Inside a welding robot's elbow, five lead sockets and a cable grommet need a carrier that a mechanic can reach and unplug through the rear opening. With the forearm's roll axis as origin (sideways, up), that opening spans −54 to 54 and −42 to 54 mm, and two M5 threads for the carrier lie at (−6, 46) and (26, 46), 28 mm inside it. Each socket snaps into a 2 mm panel through an 11.2 × 15.2 mm hole and has a flange 19 mm tall; one serves a lead that leaves through a gland at (−44, 25). Four other leads go down the roll axis through the grommet, which needs a 22 mm hole. The carrier sees only the force of plugging by hand, in a closed, dry space; 300 a year.

Sockets and grommet both want a 2 mm panel, so one flat plate carries them all. It is laser-cut from 5052-H32, which needs no coat in a dry housing.

The grommet hole has to lie on the roll axis, so that the four leads twist without being dragged sideways. The sockets form one row 25 mm above it, at 19 mm pitch, which leaves 7.8 mm of metal between holes and room for fingers. The first socket is at −44, straight in front of the gland, so its lead runs out without a bend.

A tongue reaches up to both threads. The outline follows the row and a 17 mm radius round the grommet, and is hollowed between them on the gland's side. At 94 × 69 mm the plate passes straight through the rear opening with its plugs fitted.

The part in FreeCAD (millimetres):

```python
"""Plug plate, drawn as seen from the rear opening: x sideways, y up from the elbow's axis (J3), z toward the opening. The forearm's roll axis (J4) is at (0, 125)."""

import math
import FreeCAD as App
import Part
from FreeCAD import Vector

ELBOW_RISE = 125  # J3 to the forearm's line
CLEAR = {3: 3.4, 4: 4.5, 5: 5.5, 6: 6.6, 8: 9, 10: 11, 12: 13.5, 14: 15.5}


def polar(radius, angle, at):
    return at[0] + radius * math.cos(math.radians(angle)), at[1] + radius * math.sin(math.radians(angle))


def grid(us, vs):
    return [(u, v) for u in us for v in vs]


def both(size, at):
    return at - size, at + size


def oblong(u0, u1, v0, v1, r):
    return [(u1 - r, v0 + r, r), (u1 - r, v1 - r, r), (u0 + r, v1 - r, r), (u0 + r, v0 + r, r)]


def arcs(circles):
    """An outline drawn anticlockwise round circles (u, v, r), hollow where r is negative: each arc's start, middle and end. Tangents join them."""
    normals = [math.degrees(math.atan2(b[1] - a[1], b[0] - a[0]) - math.acos((a[2] - b[2]) / math.dist(a[:2], b[:2])))
               for a, b in zip(circles, circles[1:] + circles[:1])]
    out = []
    for (u, v, r), come, go in zip(circles, normals[-1:] + normals, normals):
        sweep = (go - come) % 360 if r > 0 else -((come - go) % 360)
        out.append([Vector(*polar(r, come + sweep * f, (u, v)), 0) for f in (0, 0.5, 1)])
    return out


def rim(circles):
    if len(circles) == 1:
        u, v, r = circles[0]
        return Part.Wire(Part.makeCircle(r, Vector(u, v, 0)))
    bows = arcs(circles)
    edges = []
    for a, b in zip(bows, bows[1:] + bows[:1]):
        edges += [Part.Arc(*a).toShape(), Part.LineSegment(a[2], b[0]).toShape()]
    return Part.Wire(edges)


def slab(circles, t):
    return Part.Face(rim(circles)).extrude(Vector(0, 0, t))


J4_AT = (0, ELBOW_RISE)
PLUG_PLATE_T = 2
PLUG_LUGS = grid((-6, 26), (171,))
PLUGS_AT = grid(range(-44, 33, 19), (150,))  # feeder, J6 power, J6 encoder, J5 encoder, J5 power


def rounds(d, points):
    return [[(*p, d / 2)] for p in points]


LEAD_SOCKET, GROMMET_D = (5.5, 7.5), 22  # half sizes of a lead's socket, and the hole on J4 that passes the plugs
PLUG_ROW = oblong(PLUGS_AT[0][0] - 9, PLUGS_AT[-1][0] + 9, *both(12, PLUGS_AT[0][1]), 3)
PLUG_PLATE = [(*J4_AT, 17), *PLUG_ROW[:2], *((*p, 6) for p in PLUG_LUGS[::-1]), *PLUG_ROW[2:], (-33, 124, -14)]
OPENINGS = [*rounds(CLEAR[5], PLUG_LUGS), *rounds(GROMMET_D, [J4_AT]),
            *(oblong(*both(LEAD_SOCKET[0] + 0.1, y), *both(LEAD_SOCKET[1] + 0.1, z), 0.5) for y, z in PLUGS_AT)]

plate = slab(PLUG_PLATE, PLUG_PLATE_T)
for opening in OPENINGS:
    plate = plate.cut(slab(opening, PLUG_PLATE_T))

result = plate
Part.show(result)
```
